Cover the open end of a polypropylene crank knob, so that the steel pin inside is hidden and dust stays out.

Depths are from the knob's rim:

- The socket is 13.7 mm wide at the rim and narrows to 13.5 mm at 9.2 mm.
- There a groove opens at 45° to 14.1 mm, at 9.5 mm depth, and tapers back to 13.5 mm at a ledge 11.8 mm down. The opening through the ledge is 12.3 mm wide.
- The pin's head is a further 7.4 mm below the ledge.

The cover is pushed in by hand at the end of assembly and stays in for good. It must lie slightly below the rim, so that the palm rests on the knob and not on the cover. It should match the knob's colour and feel. The drill is used in dry, dusty workshops. 30,000 a year.

The groove asks for a snap fit, so I mould a thin cup in the knob's own polypropylene. It is 11 mm long. With its ring in the groove, the crown lies 0.5 mm below the rim and the skirt ends 0.3 mm above the ledge, which stops it if someone presses hard.

The snap ring stands 0.32 mm proud, 2 mm from the open end, with a ramp below it to lead in. A closed ring would be stiff to push home, so four slits, 2 mm wide at the open end and 8.5 mm long, part the skirt into legs. Treated as a flat strip 1.2 mm thick and bent over 6.5 mm, a leg strains by 1.5 × 1.2 × 0.32 / 6.5² = 1.4 %. But a leg is nearly a quarter of a tube, and its edges lie 1.4 mm from the neutral axis, not 0.6 mm. There it strains by 3 × 1.4 × 0.32 / 6.5² = 3.2 %, which polypropylene, good for about 5 %, stands for a single push.

The walls are about 1.2 mm all over, so the crown shouldn't sink, and its edge is rounded by 2 mm. The skirt has 0.1 mm of draft.

The part in OpenSCAD (millimetres):

```openscad
// Knob plug. z = 0 is its open end, 11.5 mm below the knob's rim; z runs up toward the rim.

$fn = 96;
eps = 0.01;

KNOB_MOUTH = 13.5;
PLUG_EDGE_R = 2;
PLUG_LENGTH = 11;
PLUG_WALL = 1.2;
BARB = 0.32;
BARB_LENGTH = 2;
PLUG_LEGS = 4;
SLIT_W = 2;
SLIT_LENGTH = 8.5;
CORE_DRAFT = 0.1;  // draft in mm a wall
CORE_TAPER = 1;    // degrees
SLIT_TAPER = 3;    // degrees

r = KNOB_MOUTH / 2;

// arc that rounds the top corner [x, z] of a wall leaning inward by taper degrees
function top_fillet(x, z, radius, taper, steps = $fn / 4) =
    let (cx = x + radius * tan(taper) - radius / cos(taper))
    [for (i = [0:steps])
        let (a = taper + (90 - taper) * i / steps)
        [cx + radius * cos(a), z - radius + radius * sin(a)]];

module plug() {
    rotate_extrude()
        polygon(concat(
            [
                [0, 0],
                [r - BARB, 0],
                [r + BARB, BARB_LENGTH],
                [r, BARB_LENGTH],
            ],
            top_fillet(r - CORE_DRAFT, PLUG_LENGTH, PLUG_EDGE_R,
                       atan(CORE_DRAFT / (PLUG_LENGTH - BARB_LENGTH))),
            [[0, PLUG_LENGTH]]
        ));
}

module core() {
    height = PLUG_LENGTH - PLUG_WALL;
    rotate_extrude()
        polygon(concat(
            [
                [0, -eps],
                [r - PLUG_WALL, -eps],
                [r - PLUG_WALL, 0],
            ],
            top_fillet(r - PLUG_WALL - height * tan(CORE_TAPER), height,
                       PLUG_EDGE_R - PLUG_WALL, CORE_TAPER),
            [[0, height]]
        ));
}

// slits part the skirt into springy legs
module slits() {
    size = [4 * PLUG_WALL, SLIT_W];
    bottom = size + 2 * eps * tan(SLIT_TAPER) * [1, 1];
    top = size - 2 * SLIT_LENGTH * tan(SLIT_TAPER) * [1, 1];
    for (i = [0:PLUG_LEGS - 1])
        rotate([0, 0, (180 + 360 * i) / PLUG_LEGS])
            translate([r, 0, -eps])
                linear_extrude(height = SLIT_LENGTH + eps,
                               scale = [top[0] / bottom[0], top[1] / bottom[1]])
                    square(bottom, center = true);
}

difference() {
    plug();
    core();
    slits();
}
```
